The back of a robot's elbow is open and needs closing against dust, oil mist and knocks. Measure from the elbow axis at the middle plane, x rearward and z up.

The housing ends at x 70 in a rounded face 124 mm wide, from z −8 to 153. It has four M4 threads: y ±54 at z 109, and y ±52 at z 0. The robot's covers lie on liquid gasket. A motor tail reaches x 95, a plug panel x 124, and the wires behind it x 132.

The closure also carries a signal lamp that must be seen from above and behind. The lamp has an M12 x 1 stem 10 mm long, a Ø30 collar and a total height of 19 mm over its seat. When the elbow folds, the shoulder passes 213 mm from the elbow axis, and the lamp has to clear it. There is no working load. 600 a year.

The wires set the depth and the shoulder sets the top corner. The cover is a cup that runs back to x 149, with 4 mm walls and a rounded end that narrows. Its curved shape with bosses inside suits sand casting in A356, rim down over a core, and then only the joint, holes and lamp seat are machined. The lamp's cast pad stands over 1 mm proud of the wall in front of it, and its boss juts into the core, so neither draws with the rest. The pad is a loose piece on the pattern, and the boss one in the core box.

The lamp sits at x 121, z 147, tilted 15° to the rear. Its dome then reaches about 209 mm from the elbow axis, nearly 4 mm inside the shoulder's path. Under its seat the wall grows into a boss 8 mm deep, tapped M12 x 1, which holds 8 mm of the stem.

The four screws lie in grooves that run out to the rear, and a driver follows them straight in. Each head bears on 5 mm of metal close to the joint, which allows short screws in place of ones as long as the cover. The inner wall follows the grooves at 4 mm.

CAD program (CadQuery, mm):

```python
"""Rear cover."""

import math
import cadquery as cq

ELBOW_OFFSET = 85
DRAFT = 1.2  # degrees, on sand castings
STOCK = 2  # cast on faces that are machined
CLEARANCE = {3: 3.4, 4: 4.5, 5: 5.5, 6: 6.6, 10: 11}
PORT_THREAD = 12  # M12 x 1 for the lamp
COVER_WALL = 4
REAR_ROWS = [(68, 62, -8, 153, 11, 42), (83, 61.5, -7, 152.5, 11, 42), (98, 61, -6, 151.8, 11.5, 42), (113, 60.3, -4.8, 150.4, 12, 42),
             (128, 58.6, -2.6, 146, 14, 40), (139, 55, 3, 139.5, 18, 37), (145.5, 48, 14, 131, 22, 32), (149, 38, 29, 119, 20, 24)]
ELBOW_REAR = 70
REAR_SCREWS, REAR_GROOVE_R, REAR_GROOVE_FLOOR = [(y * side, z) for y, z in ((54, 109), (52, 0)) for side in (1, -1)], 7.5, 75
LAMP_AT, LAMP_TILT, LAMP_PAD = (121, 0, 147), 15, 14
LAMP_BOSS = 8


def polar(radius, angle, centre=(0, 0)):
    return centre[0] + radius * math.cos(math.radians(angle)), centre[1] + radius * math.sin(math.radians(angle))


def wrap(x, circles, grow=0):
    """The outline, square to x, of a band round the circles, grown all round."""
    discs = [((y, z), r + grow) for y, z, r in circles]
    pairs = list(zip(discs, discs[1:] + discs[:1]))
    normals = [math.degrees(math.atan2(b[1] - a[1], b[0] - a[0]) - math.acos((ra - rb) / math.dist(a, b))) for (a, ra), (b, rb) in pairs]
    outline = cq.Workplane("YZ", origin=(x, 0, 0)).moveTo(*polar(discs[0][1], normals[-1], discs[0][0]))
    for k, ((a, ra), (b, rb)) in enumerate(pairs):
        come, go = normals[k - 1], normals[k]
        turn = (go - come) % 360
        outline = outline.threePointArc(polar(ra, come + turn / 2, a), polar(ra, go, a)).lineTo(*polar(rb, go, b))
    return outline.close().val()


def lean(depth, draft=DRAFT):
    return abs(depth) * math.tan(math.radians(draft))


def elbow_section(row, wall=0):
    """A section square to x; top and bottom are crowned, to match the housing."""
    x, half, bottom, top, low, high = row
    under, over = bottom + low + lean(half - low, 2), top - high - lean(half - high, 2)
    circles = [(low - half, under, low), (0, bottom + low, low), (half - low, under, low), (half - high, over, high), (0, top - high, high), (high - half, over, high)]
    return wrap(x, circles, -wall)


def elbow_loft(rows, wall=0):
    return cq.Workplane(obj=cq.Solid.makeLoft([elbow_section(row, wall) for row in rows]))


def rear_groove(y, z, start, grow=0):
    """The relief that a driver follows to one of the rear cover's screws."""
    mouth = (1.5 * y, z, REAR_GROOVE_R + 1) if z > ELBOW_OFFSET else (1.5 * y, z - 24, REAR_GROOVE_R + 24)
    circles = [(y, z, REAR_GROOVE_R), mouth]
    end = REAR_ROWS[-1][0] + 2
    return cq.Workplane(obj=cq.Solid.makeLoft([wrap(start, circles, grow), wrap(end, circles, grow + lean(end - start))], True))


tilt = math.radians(LAMP_TILT)
LAMP = cq.Plane(origin=LAMP_AT, xDir=(math.cos(tilt), 0, -math.sin(tilt)), normal=(math.sin(tilt), 0, math.cos(tilt)))


def rear_cover_room():
    inner = [(x - shift, *rest) for (x, *rest), shift in zip(REAR_ROWS, (0.5, 0.5, 0.5, 0.7, 1.2, 2.2, 3.4, COVER_WALL))]
    room = elbow_loft(inner, COVER_WALL)
    for y, z in REAR_SCREWS:
        room = room.cut(rear_groove(y, z, ELBOW_REAR - 5, COVER_WALL))
    return room.cut(cq.Workplane(LAMP).circle(PORT_THREAD / 2 + COVER_WALL).extrude(-LAMP_BOSS))


def rear_cover_blank():
    foot = LAMP_PAD + 4
    pad = cq.Solid.makeCone(foot, foot - lean(10 + STOCK, 20), 10 + STOCK, LAMP.toWorldCoords((0, 0, -10)), LAMP.zDir)
    blank = elbow_loft(REAR_ROWS).union(cq.Workplane(obj=pad))
    for y, z in REAR_SCREWS:
        blank = blank.cut(rear_groove(y, z, REAR_GROOVE_FLOOR))
    return blank


# joint face
joint_face = cq.Workplane("YZ", origin=(ELBOW_REAR, 0, 72)).rect(128, 166).extrude(-(STOCK + 2))

# screws
screws = (
    cq.Workplane("YZ", origin=(ELBOW_REAR, 0, 0))
    .pushPoints(REAR_SCREWS)
    .circle(CLEARANCE[4] / 2)
    .extrude(REAR_GROOVE_FLOOR - ELBOW_REAR + 0.5)
)

# lamp seat and lamp
lamp_seat = cq.Workplane(LAMP).circle(31 / 2).extrude(3)
lamp = cq.Workplane(LAMP).circle(PORT_THREAD / 2).extrude(-(LAMP_BOSS + 2.5))

cover = (
    rear_cover_blank()
    .cut(rear_cover_room())
    .cut(joint_face)
    .cut(screws)
    .cut(lamp_seat)
    .cut(lamp)
)

result = cover
```
